- Closes the back of a robotic hand's palm over a circuit board and four sets of spread gears.
- Datum: the wrist axis at the top of the round cuff; x across, y to the back, z up. The cuff's radius is 31. The palm's flat back is at y = 11.2.
- Finger pivots (x, z): (-41.5, 52.5), (-16, 62.5), (9, 52), (33.5, 40). Each finger foot is 15 mm wide with a round end, and swings 15° each side of -10°, -2.5°, 6.5° and 13° from upright.
- Gears and their bearings reach y = 16.1, up to 19 mm below each pivot.
- The board with its plugs reaches y = 21.3, for x from -17 to 15 and z from 7 to 21.
- Screws: 2.2 × 6.5 thread-forming, into the palm at (1.5, 3) and (-0.8, 26).
- Two ribbons, 7.4 × 1 mm, leave over the cuff's edge at 58° and 115°.
- Indoor knocks only. 20 a year.

A cover with two depths suits what lies under it: a deep dome over the board and a shallow guard over the gears. It carries no load, so it is printed in PETG with its rim on the bed and supports inside.

- The dome continues the cuff's 31 mm radius, with a 1.6 mm wall, and closes at z = 32.
- The guard's inner face is at y = 16.4, 0.3 mm clear of the gear bearings. Its back is 1.6 mm thick and its rim 1.2 mm.
- Each finger gets a scallop swept through its full 30°, with 0.3 mm of clearance. The cover can so run right up to the fingers and keep ribbons off the teeth.
- Two columns stand on the palm. Each screw head clamps a 2 mm floor at the bottom of a 4.8 mm well, so the 6.5 mm screws have 4.5 mm in the palm.
- Two notches, 8.2 × 2.5 mm, let the ribbons out.

The model, in build123d:

```python
"""Back cover. The cuff's top is at z = 44 here, so every height is 44 more than in the brief."""

import math
from build123d import *

Y = Vector(0, 1, 0)
Z = Vector(0, 0, 1)
CUT, KEEP = Mode.SUBTRACT, Mode.INTERSECT
GAP = 0.3  # between printed pieces that pass each other
MOTOR_WALL = 1.7
PINION_BRIDGE_TOP = 6.6
FINGERS = {"index": (-41.5, 96.5, -10, -10, 34, 9),
           "middle": (-16, 106.5, -2.5, 3, 45.5, 5),
           "ring": (9, 96, 6.5, 10.5, 48, 11),
           "little": (33.5, 84, 13, 15, 56, 13.5)}
SPREAD = 15
YOKE_HALF = 7.5
YOKE_CREASE = 11.3
FRAME_BACK = 11.2
CUFF_R = 31
DECK = 44
KNUCKLE_R = 10.3
HOOD_SHOULDER, HOOD_TOP, HOOD_WALL, HOOD_SCREWS, HOOD_NOTCHES = 60, 76, 1.6, [(1.5, 47), (-0.8, 70)], [58, 115]
GUARD = [(-20, 66, 3), (24, 64, 3), (34.3, 66.6, 3.6), (38.7, 74, 2.9), (38.7, 81, 2.9), (21.7, 87.3, -3), (9, 91.8, KNUCKLE_R), (-3.6, 99.5, -2.3),
         (-16, 102.3, KNUCKLE_R), (-29, 100, -2.6), (-41.5, 92.3, 9.5), (-45, 79, 4.5)]  # the back cover runs on over the spread gears
GUARD_IN, GUARD_WALL = FRAME_BACK - MOTOR_WALL + PINION_BRIDGE_TOP + GAP, 1.2
NOTCH_W = 8.2
NOTCH_H = 2.5


def toward(angle, radius=1, centre=(0, 0)):
    return centre[0] + radius * math.cos(math.radians(angle)), centre[1] + radius * math.sin(math.radians(angle))


def outline(rounds, inset=0):
    """The face inside a band that is stretched over the rounds, drawn in by inset."""
    rounds = [(u, v, r - inset if r else 0) for u, v, r in rounds]
    pairs = list(zip(rounds, rounds[1:] + rounds[:1]))
    normals = [math.degrees(math.atan2(b[1] - a[1], b[0] - a[0]) - math.acos((a[2] - b[2]) / math.dist(a[:2], b[:2]))) for a, b in pairs]
    edges = []
    for k, (a, b) in enumerate(pairs):
        if a[2]:
            turn = (normals[k] - normals[k - 1]) % 360 - (360 if a[2] < 0 else 0)
            edges.append(Edge.make_three_point_arc(*(toward(normals[k - 1] + turn * t, a[2], a) for t in (0, 0.5, 1))))
        edges.append(Edge.make_line(toward(normals[k], a[2], a), toward(normals[k], b[2], b)))
    return Face(Wire(edges))


def box(u0, u1, v0, v1):
    return outline([(u0, v0, 0), (u1, v0, 0), (u1, v1, 0), (u0, v1, 0)])


def strip(start, angle, length, width):
    ends = (start, -90), (toward(angle, length, start), -90), (toward(angle, length, start), 90), (start, 90)
    return outline([(*toward(angle + side, width / 2, p), 0) for p, side in ends])


def deep(face, y0, y1, mode=Mode.ADD, frame=Location()):
    """Extrudes an (x, z) sketch from y0 to y1."""
    extrude(frame * (Plane.XZ.offset(-y0) * face), amount=y1 - y0, dir=Plane(frame).y_dir, mode=mode)


def upright(face, z0, z1, mode=Mode.ADD):
    """Extrudes an (x, y) sketch from z0 to z1."""
    extrude(Plane.XY.offset(z0) * face, amount=z1 - z0, dir=Z, mode=mode)


def turned(at, way, points, mode=Mode.ADD):
    """Revolves (radius, length) points about the line from at along way."""
    plane = Plane(origin=at, z_dir=way)
    section = Face(Wire.make_polygon([plane.from_local_coords((r, 0, z)) for r, z in points]))
    revolve(section, Axis(at, way), mode=mode)


def hole(at, way, d, depth, lead=0):
    mouth = [(d / 2 + lead, 0), (d / 2, lead)] if lead else [(d / 2, 0)]
    turned(at, way, [(0, 0), *mouth, (d / 2, depth), (0, depth)], CUT)


def post(at, way, d, height, bevel=0):
    top = [(d / 2, height - bevel), (d / 2 - bevel, height)] if bevel else [(d / 2, height)]
    turned(at, way, [(0, 0), (d / 2, 0), *top, (0, height)])


def dome(wall):
    rise = HOOD_TOP - HOOD_SHOULDER
    return Plane.XZ * outline([(0, DECK, 0), (CUFF_R - wall, DECK, 0), (CUFF_R - wall, HOOD_SHOULDER - 1, 0), (CUFF_R - rise - 0.01, HOOD_SHOULDER, rise - wall), (0, HOOD_TOP - wall - 0.1, 0)])
with BuildPart() as outside:
    revolve(dome(0), Axis.Z)
with BuildPart() as guard:
    deep(outline(GUARD), FRAME_BACK, GUARD_IN + HOOD_WALL)
    fillet(guard.edges().group_by(Axis.Y)[-1], HOOD_WALL)
with BuildPart() as cover:
    add([outside.part, guard.part])
    revolve(dome(HOOD_WALL), Axis.Z, mode=CUT)
    deep(outline(GUARD, GUARD_WALL), FRAME_BACK, GUARD_IN, CUT)
    for x, z, fan, *_ in FINGERS.values():  # each yoke swings in a scallop
        ends = [(x, z), *(toward(90 - fan + way * SPREAD, YOKE_CREASE, (x, z)) for way in (-1, 1))]
        deep(outline([(*p, YOKE_HALF + GAP) for p in ends]), FRAME_BACK, CUFF_R, CUT)
    for x, z in HOOD_SCREWS:
        with BuildPart(mode=Mode.PRIVATE) as column:
            post((x, FRAME_BACK, z), Y, 7.4, CUFF_R)
            add(outside.part, mode=KEEP)
        add(column.part)
        hole((x, FRAME_BACK, z), Y, 2.5, 2)
        hole((x, FRAME_BACK + 2, z), Y, 4.8, CUFF_R)
    upright(box(-40, 40, -40, FRAME_BACK), DECK, HOOD_TOP + 1, CUT)
    for angle in HOOD_NOTCHES:
        upright(strip(toward(angle, CUFF_R - 4), angle, 6, NOTCH_W), DECK, DECK + NOTCH_H, CUT)

result = cover.part
```
